Two battery leads and a capacitor hang loose at the front of a quadcopter's circuit boards. Hold them.

Datum: aircraft centre, nose at -y, left at +x, heights from the ground. Two knurled posts, 5 mm across, stand at (±14.5, -26) between heights 16.5 and 40.5. On the right post, everything above 34.5 is taken. The leads, 4.5 mm across, run upright at x = 21.7, y = -27.2 and -22.6. The capacitor is 12.5 mm across, 20 long and 4 g; it lies fore and aft with its axis at x = 5, height 33, its rear end at y = -29.5. It must stay put in vibration and crashes.

Keep 4.8 mm clear of the board screws at (±15.25, -15.25) for a nut driver. The part goes on from above by hand, before the top plate, and must come off again. The leads' upper ends are still bare then; their battery plug, 15.6 x 8.2 mm, is soldered on afterwards.

One per aircraft, 100 a year. Rubbery plastics can't be printed here.

Both posts are used, because a clip on one post could turn about it. The piece is sintered in PA12 with its rings flat, at 100 a year without a mould.

Each ring has a six-sided bore 4.7 mm across flats, 0.3 mm under the post. Nylon is too stiff to stretch over that, so a 0.8 mm slit lets the ring spring open, and lead-ins at both ends start it by hand. The left ring is 7.5 mm high. The right one is 5.5 mm and stops at height 34.5, under the occupied part of the post.

The leads share one oblong eye, 5.3 mm wide, with a 1.4 mm wall and chamfered mouths that spare the insulation. It stays 5.7 mm from the nearest board screw. The eye is closed and 9.9 mm long, too small for the plug, so the leads are threaded through it first. Later the clip comes off the posts with the leads still in it.

The capacitor rests in a half-round cradle 6.7 mm long with a 2.8 mm wall. The cradle is open above, so a cable tie can close over the can. The webs to the two posts start behind the tie's path and leave it free.

The model, in build123d:

```python
"""Lead clip. Holds the battery leads and cradles the capacitor; a strut to the right post keeps it from turning. Built in the aircraft's frame."""

from build123d import *

FOOT_H = 9
ARM_T = 5.5
MIDDLE_T = 2
POST_H = 24
Z_ARM_TOP = FOOT_H + ARM_T
Z_DECK = Z_ARM_TOP + MIDDLE_T
Z_ROOF = Z_DECK + POST_H
POST_D = 5
POST_X = 14.5
POST_Y = 26
GRIP, PLAY = 0.3, 0.4  # a push fit is this much tighter, and a seat this much wider, than what goes in
LEAD_IN, SLIT = 0.6, 0.8  # at each mouth of a bore, and through each ring that grips a post
RING_R = 4.3
RING_H = 6
LEAD_D, LEAD_X, LEAD_Y, CLIP_Z, CLIP_H, CLIP_WALL = 4.5, 21.7, (-27.2, -22.6), 31, 7.5, 1.8
CAP_D = 12.5
CAP_L = 20
CAP_AT = (5, -29.5, 33)
CRADLE_Y, CRADLE_WALL, CAP_TIE_Y, STRUT_W, STRUT_H = (-40, -33.3), 2.8, -37.8, 3.5, 5.5
TIE_W = 2.5
UP = (Align.CENTER, Align.CENTER, Align.MIN)


def rounded(corners):
    """A sketch through (x, y, radius) corners."""
    points = [c[:2] for c in corners]
    if sum(a[0] * b[1] - b[0] * a[1] for a, b in zip(points, points[1:] + points[:1])) < 0:
        points.reverse()
    with BuildSketch() as sketch:
        Polygon(*points, align=None)
        for x, y, radius in corners:
            if radius:
                fillet(sketch.vertices().sort_by_distance((x, y, 0))[0], radius)
    return sketch.sketch


def turned(profile):
    """A solid of revolution about z through (radius, height) points."""
    with BuildPart() as part:
        with BuildSketch(Plane.XZ):
            Polygon(*profile, align=None)
        revolve(axis=Axis.Z)
    return part.part


def bore_mouths(r, high):
    """A lead-in at each end of a bore of that radius."""
    return turned([(0, 0), (r + LEAD_IN, 0), (r - LEAD_IN, 2 * LEAD_IN), (r - LEAD_IN, high - 2 * LEAD_IN), (r + LEAD_IN, high), (0, high)])


def post_grip(high, slit_angle):
    """What is cut from a ring that grips a post: six flats for the knurl, and a slit that lets it spring on and off by hand."""
    with BuildPart() as grip:
        with BuildSketch():
            RegularPolygon((POST_D - GRIP) / 2, 6, major_radius=False, rotation=slit_angle)
            with PolarLocations(RING_R / 2 + 0.2, 1, slit_angle):
                Rectangle(RING_R + 0.4, SLIT)
        extrude(amount=high)
        add(bore_mouths((POST_D - GRIP) / 2, high))
    return grip.part


def can_plane(y):
    """Across the capacitor's axis, looking forward."""
    return Plane((CAP_AT[0], y, CAP_AT[2]), x_dir=(1, 0, 0), z_dir=(0, -1, 0))


apart, low = LEAD_Y[1] - LEAD_Y[0], Z_ROOF - RING_H - STRUT_H
can_left, can_right, root = CAP_AT[0] + CAP_D / 2, CAP_AT[0] - CAP_D / 2, CAP_TIE_Y + TIE_W / 2 + PLAY
with BuildPart() as clip:
    with BuildSketch(Plane.XY.offset(CLIP_Z)):
        with Locations((POST_X, -POST_Y)):
            Circle(RING_R)
            Rectangle(LEAD_X - POST_X, 2 * RING_R - 1, align=(Align.MIN, Align.CENTER))
        add(rounded([(can_left, root, 0), (can_left + CRADLE_WALL + 0.4, root, 0.3), (POST_X + 1.5, -POST_Y - 3, 0), (can_left, -POST_Y - 2, 0)]))
        with Locations((LEAD_X, sum(LEAD_Y) / 2)):
            SlotCenterToCenter(apart, LEAD_D + 2 * CLIP_WALL, rotation=90)
            SlotCenterToCenter(apart, LEAD_D + 0.8, rotation=90, mode=Mode.SUBTRACT)
    extrude(amount=CLIP_H)
    chamfer([edge for face in clip.faces().filter_by(Plane.XY) for wire in face.inner_wires() for edge in wire.edges()], LEAD_IN)
    with BuildSketch(Plane.XY.offset(low)):
        with Locations((-POST_X, -POST_Y)):
            Circle(RING_R)
        add(rounded([(can_right, root, 0), (can_right, root + STRUT_W, 0), (-POST_X + 3.5, -POST_Y - 0.5, 0), (-POST_X + 1, -POST_Y - 3.5, 0), (can_right - CRADLE_WALL, root, 0)]))
    extrude(amount=STRUT_H)
    with BuildSketch(can_plane(CRADLE_Y[1])):
        Circle(CAP_D / 2 + CRADLE_WALL)
        split(bisect_by=Plane.XZ)
    extrude(amount=CRADLE_Y[1] - CRADLE_Y[0])
    with Locations(can_plane(CAP_AT[1])):
        Cylinder(CAP_D / 2, CAP_L, align=UP, mode=Mode.SUBTRACT)
    for x, z, high in ((POST_X, CLIP_Z, CLIP_H), (-POST_X, low, STRUT_H)):
        with Locations((x, -POST_Y, z)):
            add(post_grip(high, 135), mode=Mode.SUBTRACT)

result = clip.part
```
